First gear of a pool robot's track drive, running in pool water without grease. Datum: the inner face of its mate, z outward; mm.

- Drive: 1.5 N m at 110 rpm, 3 N m at a stall, both ways. It comes by a loose hexagon bar, 11 across flats, that ends at z 6.7 and may tilt by 1°.
- Mate: idler gear, module 2, 20°, 35 teeth, 9 wide, centre 47.6 away. Its teeth narrow outward by 0.6° a flank. It drives a wheel of 33 teeth that should turn at 40 rpm.
- Inner bearing: a bore of 18.4 in the frame, from z −13.3 to −0.3.
- Outer bearing: a fixed spigot of Ø9.2, from the cover at z 23 in to z 14.
- A free pulley with a 14 mm bore turns on this part from z 9.3 to 22.7.
- Quantity: 20,000 a year.

From 110 to 40 rpm is 2.75 to 1, so a wheel of 33 teeth asks for 12 here. So few teeth would be undercut, and I shift the profile outward by 0.3 module. That thickens the roots and fits the centre distance: 12 + 35 + 0.6 = 47.6 mm.

At a stall the tooth takes 3000/12 = 250 N. Spread evenly over 9 mm of width, with a form factor of 0.33, that puts about 42 MPa on the root. Acetal bears that for short peaks, and it runs in water without grease.

To spread the load evenly, these teeth narrow the other way from the mate's: they have their full size at z 9, where the mould parts, and narrow by 0.6° a flank to z 0. The flanks then lie parallel, and the 42 MPa holds. If both gears narrowed outward, the flanks would meet at the inner end and stand 2 × 9 × tan 0.6° = 0.19 mm apart at the outer end. A pair of acetal teeth yields only about 0.15 mm under 250 N, so the inner end would carry about 1.6 times the mean: near 70 MPa, which is about acetal's yield point.

Hub, teeth and journal are one moulding, so they stay in line. The 18 mm hub runs in the frame. The 13.6 mm journal carries the pulley, and its hollow takes the cover's spigot, so the teeth sit between two bearings.

The hexagon socket is 11.7 mm across flats at its mouth and narrows with draft, which lets the bar rock. It reaches 7.2 mm in under the teeth, so about 22 mm of the bar is engaged.

The model, in CadQuery:

```python
"""Pinion. z runs outward from the teeth's inner face. The hub runs in the frame, and the journal carries the right pulley."""

import math
import cadquery as cq

DRAFT = 0.6
PULLEY_POST_D = 13.6
FRAME_OUT = 156
COVER_X = 179.3
MODULE, PRESSURE_ANGLE, BACKLASH = 2, 20, 0.4
PINION_TEETH = 12
PINION_SHIFT = 0.3
END_PLAY = 0.3
GEAR_X, GEAR_W = FRAME_OUT + END_PLAY, 9
PINION_HUB_D, PINION_HUB_X = 18, 141
SHAFT_END = 163
SHAFT_HEX = 11


def tan(degrees):
    return math.tan(math.radians(degrees))


def polar(r, degrees):
    return r * math.cos(math.radians(degrees)), r * math.sin(math.radians(degrees))


def pin(d, start, end, draft=DRAFT):
    """Round boss: diameter d at start, narrowing toward end by the draft."""
    height = abs(end - start)
    cone = cq.Solid.makeCone(d / 2, d / 2 - height * tan(draft), height, cq.Vector(0, 0, start), cq.Vector(0, 0, end - start))
    return cq.Workplane(obj=cone)


def pitch_r(teeth, shift=0):
    return MODULE * (teeth / 2 + shift)


def gear_outline(teeth, shift=0):
    """Involute teeth with round roots, a gap on the x axis."""
    base, tip = pitch_r(teeth) * math.cos(math.radians(PRESSURE_ANGLE)), pitch_r(teeth, shift + 1)
    start, step = max(base, pitch_r(teeth, shift - 1)), 360 / teeth

    def half(r):
        """Half the angle that a tooth takes up at radius r."""
        involute = lambda at: math.tan(math.acos(base / at)) - math.acos(base / at)
        return math.degrees((math.pi / 2 + 2 * shift * tan(PRESSURE_ANGLE) - BACKLASH / 2 / MODULE) / teeth + involute(pitch_r(teeth)) - involute(r))

    outline = cq.Workplane("XY").moveTo(*polar(start, step / 2 - half(start)))
    for k in range(teeth):
        middle = (k + 0.5) * step
        rising, falling = ([polar(r, middle + way * half(r)) for r in (start, (2 * start + tip) / 3, tip)] for way in (-1, 1))
        outline = (
            outline.threePointArc(rising[1], rising[2])
            .threePointArc(polar(tip, middle), falling[2])
            .threePointArc(falling[1], falling[0])
            .threePointArc(polar(pitch_r(teeth, shift - 1.25), middle + step / 2), polar(start, middle + step - half(start)))
        )
    return outline.close()


def hexagon(across_flats, start, end, draft=0):
    return cq.Workplane("XY", origin=(0, 0, start)).polygon(6, 2 * across_flats / math.sqrt(3)).extrude(end - start, taper=draft)


tail, floor, end = PINION_HUB_X - GEAR_X, SHAFT_END + 0.5 - GEAR_X, COVER_X - END_PLAY - GEAR_X

# The teeth narrow inward and the idler gear's outward, so that their flanks lie parallel; the mould parts at the teeth's outer face
teeth = (
    gear_outline(PINION_TEETH, PINION_SHIFT)
    .extrude(GEAR_W, taper=DRAFT)
    .rotate((0, 0, 0), (1, 0, 0), 180)
    .translate((0, 0, GEAR_W))
)
pinion = (
    teeth
    .union(pin(PINION_HUB_D, 0, tail, 0.5))
    .union(pin(PULLEY_POST_D, GEAR_W, end, 0.5))
    .faces("<Z or >Z").edges().chamfer(0.4)
    .cut(pin(PULLEY_POST_D - 4, end, floor))
)
# The output shaft can rock by a degree in its socket
pinion = (
    pinion
    .cut(hexagon(SHAFT_HEX + 0.7, tail, floor, DRAFT))
    .cut(hexagon(SHAFT_HEX + 1.7, tail, tail + 0.6, 45))
)

result = pinion
```
